A spraying drone's HDPE tank needs a neck through which it is filled, with a screw cap on it.

- The tank has a flat seat with an 89 mm hole, leaning 16 degrees outward. Its wall there is about 2.2 mm thick. Take the seat as datum.
- The cap has an internal thread of 100 mm, pitch 3 mm, which reaches 10 mm below the sealing face. Its skirt hangs 20 mm below the sealing face and must not touch the tank.
- A flat rubber gasket in the cap, 100.5 mm outside and 90 inside, seals on the neck's end.
- The joint to the tank must never leak pesticide, and must stand the cap being wrenched tight every few minutes.
- Keep the opening as wide as the hole, for fast filling.
- One per drone, 30,000 a year.

A leakproof joint to an HDPE tank points to a weld, and only HDPE welds well to HDPE. So the neck is a plain moulded ring of the same plastic, 100 mm outside and 89 to 89.6 inside, as wide as the hole. Its end, more than 5 mm broad, gives the weld a good land on the thin tank wall.

It is 34 mm high. The cap's skirt takes 20 of that, and the other 14 keep it clear of the seat and the weld's flash.

The thread, 3 mm in pitch, is chased over the top 11.5 mm after moulding, so the mould needs no split cavity. The wall is thick enough to lose the thread's depth and still stand the wrench. The upper edges are rounded by 0.5 mm so that they don't cut the gasket.

The part in CadQuery (millimetres):

```python
"""Filler neck. It has the cap's thread and the gasket's seat. z runs up its axis, and the tank's seat lies at z = -26."""

import cadquery as cq

FILLER_D = 100
FILLER_BORE, FILLER_WELD, FILLER_TOP = 89, -26, 8

neck = (
    cq.Workplane("XZ")
    .polyline([
        (FILLER_BORE / 2 + 0.3, FILLER_WELD),
        (FILLER_D / 2, FILLER_WELD),
        (FILLER_D / 2, FILLER_TOP),
        (FILLER_BORE / 2, FILLER_TOP),
    ])
    .close()
    .revolve(360, (0, 0, 0), (0, 1, 0))
    .faces(">Z")
    .edges()
    .fillet(0.5)
)

result = neck
```
